A welded machine frame stands on screwed levelling feet, and this part gives each foot its thread. It sits centred under an 80 mm square steel tube with 3 mm walls and 6 mm outer corner radii; the tube has an 18 mm hole there, so the foot's M16 stud can rise inside. A locknut bears on the part from below. On an uneven floor one foot may carry 1.8 kN, in a dry hall. We need 250 a year.

The tube's 3 mm wall would hold only one and a half turns of M16 at 2 mm pitch, so the thread needs its own block. I make it from S235, which welds to the frame without special care, laser cut from 12 mm plate and then drilled and tapped.

Twelve millimetres give six turns. At 1.8 kN the shear round the thread's core is about 1800 / (π x 14 x 12) = 3.4 N/mm², so the thickness serves the clamping of the locknut more than the weight.

The pad is 56 mm square. That leaves 12 mm to each side of the tube, of which 6 mm is flat before the corner radius begins, so a fillet weld has a level surface to lie on all round. The corners are rounded to 6 mm, which lets the weld run round without stopping. The pad is coated with the frame.

CAD program (build123d, mm):

```python
"""Foot pad."""

from collections import namedtuple
from build123d import *

PITCH = {2: 0.4, 3: 0.5, 4: 0.7, 5: 0.8, 6: 1, 8: 1.25, 16: 2}
Z = Vector(0, 0, 1)
FOOT_PAD, FOOT_PAD_T = 56, 12
Bore = namedtuple("Bore", "at along d depth thread pitch head head_depth sink through ream", defaults=(0, 0, 0, 0, 0, True, False))


def plain(at, along, d, depth, **more):
    return Bore(Vector(at), Vector(along), d, depth, **more)


def tapped(at, along, screw, thread, through=False, pitch=None, spare=3):
    """A tapped hole; a blind one is drilled so many spare pitches deeper."""
    pitch = pitch or PITCH[screw]
    return plain(at, along, screw, thread + spare * pitch * (not through), thread=thread, pitch=pitch, through=through)


def core_d(hole):
    return round(hole.d - hole.pitch + 0.01, 1) if hole.thread else hole.d


def drill(holes):
    """Cuts holes into the part that is being built."""
    tools = []
    for h in holes:
        r, start = (h.d if h.through else core_d(h)) / 2, -1
        if h.sink:
            side = [(h.sink / 2, start), (h.sink / 2, 0), (r, h.sink / 2 - r)]
        elif h.head:
            side = [(h.head / 2, start), (h.head / 2, h.head_depth), (r, h.head_depth)]
        elif h.thread and not h.through:
            side = [(h.d / 2, start), (h.d / 2, h.thread), (r, h.thread)]
        else:
            side = [(r, start)]
        end = h.depth + h.through
        outline = Wire.make_polygon([(x, 0, z) for x, z in [(0, start), *side, (r, end), (0, end)]])
        tools.append(Plane(h.at, z_dir=h.along) * Solid.revolve(Face(outline), 360, Axis.Z))
    add(tools, mode=Mode.SUBTRACT)


FOOT_PAD_HOLES = [tapped((0, 0, FOOT_PAD_T), -Z, 16, FOOT_PAD_T, through=True)]

with BuildPart() as pad:
    with BuildSketch():
        RectangleRounded(FOOT_PAD, FOOT_PAD, 6)
    extrude(amount=FOOT_PAD_T)
    drill(FOOT_PAD_HOLES)

result = pad.part
```
